Design the part that joins a gantry's horizontal and vertical axes. It rides along a bridge, and a mast slides up and down on its front.

Datum: the mast's middle plane (x) at the height of the lower bridge rail (z), in mm.
- Bridge guide blocks, behind: x −100 and 120, z 0 and 140.
- Mast guide blocks, in front: x −5 and 48, z 70.4 and 350.4. All blocks take M6 on 35 × 35.
- Reducers with an 80 pilot and M8 on 85 × 85: one in front at (−200, 82), one behind at (−93.3, 500.4). Their 68 mm pinions work on the opposite side.
- Cable arm: M8 at (−100, 365.4). Lubricator: two M6 at (100 and 150, 270.4).
- The mast covers x ±64.
- Mast with load: 232 kg, its axis 163 mm in front of the bridge rails' feet. Speed 1 m/s.
- End buffers strike the part's edges.
- 30 a year.

Everything here depends on hole positions: guide blocks must run parallel and both pinions must mesh. One flat plate, milled and drilled in a single set-up, gives that without adding up the errors of a welded bracket. Tooling plate of 6061 is flat as bought. The blocks' M6 screws have 0.3 mm of play each way in their 6.6 mm holes, so the blocks are aligned and each pinion's backlash is set before they are tightened.

A blank of 430 × 620 × 19 mm weighs 13.7 kg. Steel would weigh 40 kg, and the horizontal drive would have to accelerate it. The mast's moment, 2.28 kN × 0.163 m = 370 Nm, becomes a pair of 2.6 kN forces on rails 140 mm apart, shared by two blocks each.

The bridge blocks' screws pass on either side of the mast, so the finished carriage is screwed on from the front. The mast blocks' screws go in from behind, on the bench. The 80 mm bores centre the reducers and let the pinions through. Straight outer edges meet the buffers.

CAD program (CadQuery, mm):

```python
"""Carriage plate. Its own x runs along the bridge, its own y points up (the brief's z).
Its origin is the middle of its back face, at x -50, z 280.4 from the brief's datum."""

import math
import cadquery as cq

IN = 25.4
HEAVY = 15.88
SEAT_STOCK = IN / 8  # every guide's seat is milled down by this once its frame is welded and straightened
CLEAR = {3: 3.4, 4: 4.5, 5: 5.5, 6: 6.6, 8: 9, 10: 11, 12: 13.5, 14: 15.5, 16: 17.5, 20: 22, 24: 25}  # ISO 273 clearance holes
SIDES = (-1, 1)


def grid(a, b):
    """The four corners of a centred rectangle."""
    return [(i * a / 2, j * b / 2) for i in SIDES for j in SIDES]


def row(pitch, count):
    """Evenly spaced places about zero."""
    return [pitch * (k - (count - 1) / 2) for k in range(count)]


HG30_HEIGHT = 45  # profile rail size 30, ISO 12090
HG25_HOLES = grid(35, 35)  # profile rail size 25, ISO 12090
MODULE = 2
LEAD = 200
PINION_R = LEAD / math.tau
REDUCER_PILOT = 80
REDUCER_HOLES = grid(85, 85)
RUNWAY_TOP = 3220
X_SEAT_H = 1.375 * IN - SEAT_STOCK
X_RAIL_Z = RUNWAY_TOP + X_SEAT_H
SADDLE = (440, 200, IN)
SADDLE_Z = X_RAIL_Z + HG30_HEIGHT
BRIDGE_W = 8 * IN
BRIDGE_UNDER = SADDLE_Z + SADDLE[2] + HEAVY
BRIDGE_Z = BRIDGE_UNDER + BRIDGE_W / 2
PUMP_SCREWS = row(50, 2)
Y_RAILS = row(140, 2)
CARRIAGE, CARRIAGE_Y, CARRIAGE_Z = (430, 620, 0.75 * IN), -50, 3650
Y_BLOCKS, Y_PINION_Y, Y_PINION_Z = (-100, 120), -200, BRIDGE_Z + 12
MAST_H = 5 * IN
Z_RAILS = (-5, 48)
Z_BLOCKS = (3440, 3720)
Z_RACK_Y = MODULE - MAST_H / 2
Z_PINION_Z = 3870
Z_PINION_Y = Z_RACK_Y - PINION_R
CARRIAGE_PUMP = (125, 3640)
Y_TOW = (-100, 3735)


def own(places, pattern):
    return [(y - CARRIAGE_Y + a, z - CARRIAGE_Z + b) for y, z in places for a, b in pattern]


drives = [(Y_PINION_Y, Y_PINION_Z), (Z_PINION_Y, Z_PINION_Z)]
blocks = [(y, BRIDGE_Z + z) for y in Y_BLOCKS for z in Y_RAILS] + [(y, z) for y in Z_RAILS for z in Z_BLOCKS]

result = (
    cq.Workplane("XY")
    .box(*CARRIAGE, centered=(True, True, False))
    .faces(">Z")
    .workplane(origin=(0, 0, 0))
    .pushPoints(own(drives, [(0, 0)]))
    .hole(REDUCER_PILOT)
    .pushPoints(own(drives, REDUCER_HOLES) + own([Y_TOW], [(0, 0)]))
    .hole(CLEAR[8])
    .pushPoints(own(blocks, HG25_HOLES))
    .hole(CLEAR[6])
    .pushPoints(own([CARRIAGE_PUMP], [(a, 0) for a in PUMP_SCREWS]))
    .hole(6)
)
```
